- Visible lid of a countertop appliance, over its wiring. Service staff take it off from behind with a screwdriver, with the sides left on.
- Datum: upper surface, middle of the width; y back, front frame's rear face at y = −213.5.
- Front frame: two tongues, 20 mm wide and 0.6 mm thick, point back at x = ±70, 5 mm down. They reach 9.4 mm behind the frame.
- Sides: outer faces at x = ±170. From 12.4 mm down, their upper edges lean inward by 10°; they end 3 mm down.
- Back: a wall with two nuts, outer face of the nuts at y = 214, for ST3.5 screws at x = ±100, 10 mm down. The sides' rear flanges begin 17.3 mm down.
- Leads run as little as 7 mm below the surface.
- Kitchen air, wiped with a damp cloth. 30,000 a year.

Only two screws may hold the lid, so its front hooks on. The front flange has two slots of 22 × 1.2 mm, which leave 0.3 mm above and below each tongue. With the rear screws out, the lid slides 10 mm back and lifts off.

The side flanges are 9 mm deep and lap over the leaning edges. At that depth the sides have moved in by 3.4 mm × tan 10° = 0.6 mm, one sheet thickness, so lid and sides lie flush. The rear flange is 17 mm deep, enough for two 4.5 mm holes 10 mm down, and ends just above the sides' flanges.

It is stainless 430, 0.6 mm thick. A panel of 292 × 378 mm, sunk 1.5 mm, stiffens the flat and stays clear of the leads. After blanking, one press stroke sinks the panel and folds all four flanges, whose corners are cut open; then the holes are pierced.

CAD program (FreeCAD, mm):

```python
"""Top."""

import FreeCAD as App
import Part
from FreeCAD import Vector
from math import radians, tan

WIDTH = 340
HEIGHT = 310
T = 0.6
SIDE, END, CLIP_T = WIDTH / 2, 213.5, 0.5
REAR = END + CLIP_T + T
CEILING = 264
CEILING_WALL = 43
LAP = 9
CORNER_R, RELIEF = 1.4, 2.4
CASE_FLANGE = 17
TONGUE_W = 20
TONGUE_XS = (-70, 70)
TONGUE_Z = 305
PANEL_Y, PANEL_SLOPE = 7, 35
TOP_PANEL = (292, 378, 22, 1.5)
CLEAR = 4.5
THROAT = 7  # from a spring nut's screw to the sheet's edge
TOP_SCREWS = [(x, CEILING + CEILING_WALL - THROAT) for x in (-100, 100)]
TOP_SLOTS = [(x, TONGUE_Z - HEIGHT) for x in TONGUE_XS]
TOP_HOLES = [(x, z - HEIGHT) for x, z in TOP_SCREWS]


def prism(points, direction):
    return Part.Face(Part.makePolygon(points + points[:1])).extrude(direction)


def sunk_panel(length, width, radius, depth, inset):
    grow = inset * tan(radians(PANEL_SLOPE / 2))
    upper = radius + grow
    lower = upper - depth / tan(radians(PANEL_SLOPE))
    # centres of the corners
    x, y = length / 2 - radius, width / 2 - radius
    across = prism(
        [
            Vector(-x - upper, -y, 0),
            Vector(x + upper, -y, 0),
            Vector(x + lower, -y, -depth),
            Vector(-x - lower, -y, -depth),
        ],
        Vector(0, 2 * y, 0),
    )
    along = prism(
        [
            Vector(-x, -y - upper, 0),
            Vector(-x, y + upper, 0),
            Vector(-x, y + lower, -depth),
            Vector(-x, -y - lower, -depth),
        ],
        Vector(2 * x, 0, 0),
    )
    corners = []
    for cx, cy, angle in ((x, y, 0), (-x, y, 90), (-x, -y, 180), (x, -y, 270)):
        corner = Part.makeCone(lower, upper, depth, Vector(0, 0, -depth), Vector(0, 0, 1), 90)
        corner.rotate(Vector(0, 0, 0), Vector(0, 0, 1), angle)
        corner.translate(Vector(cx, cy, 0))
        corners.append(corner)
    panel = across.multiFuse([along] + corners).removeSplitter()
    panel.translate(Vector(0, PANEL_Y, -inset))
    return panel


def top_form(inset):
    """What lies under the top: under its face at inset 0, under its back at inset T."""
    box = Part.makeBox(
        2 * (SIDE - inset),
        END + REAR - 2 * inset,
        CASE_FLANGE,
        Vector(-SIDE + inset, -END + inset, -inset - CASE_FLANGE),
    )
    top_edges = [e for e in box.Edges if e.BoundBox.ZMin > -inset - 0.1]
    return box.makeFillet(CORNER_R + T - inset, top_edges).cut(sunk_panel(*TOP_PANEL, inset))


def slot(x, z):
    half = (TONGUE_W + 2) / 2 - T
    y = -END - 2 * T
    outline = Part.Wire(
        [
            Part.LineSegment(Vector(x - half, y, z - T), Vector(x + half, y, z - T)).toShape(),
            Part.Arc(
                Vector(x + half, y, z - T), Vector(x + half + T, y, z), Vector(x + half, y, z + T)
            ).toShape(),
            Part.LineSegment(Vector(x + half, y, z + T), Vector(x - half, y, z + T)).toShape(),
            Part.Arc(
                Vector(x - half, y, z + T), Vector(x - half - T, y, z), Vector(x - half, y, z - T)
            ).toShape(),
        ]
    )
    return Part.Face(outline).extrude(Vector(0, 4 * T, 0))


reliefs = [
    Part.makeBox(
        2 * (RELIEF + T),
        2 * RELIEF,
        2 * CASE_FLANGE,
        Vector(x - RELIEF - T, y - RELIEF, -CASE_FLANGE),
    )
    for x in (-SIDE, SIDE)
    for y in (-END, REAR)
]
# only the rear flange reaches further down
below_lap = Part.makeBox(
    WIDTH, 2 * REAR, CASE_FLANGE, Vector(-SIDE, -RELIEF - REAR, -LAP - CASE_FLANGE)
)
slots = [slot(x, z) for x, z in TOP_SLOTS]
holes = [
    Part.makeCylinder(CLEAR / 2, 4 * T, Vector(x, REAR - 2 * T, z), Vector(0, 1, 0))
    for x, z in TOP_HOLES
]

result = top_form(0).cut(top_form(T))
for tool in reliefs + [below_lap] + slots + holes:
    result = result.cut(tool)
result = result.removeSplitter()
Part.show(result)
```
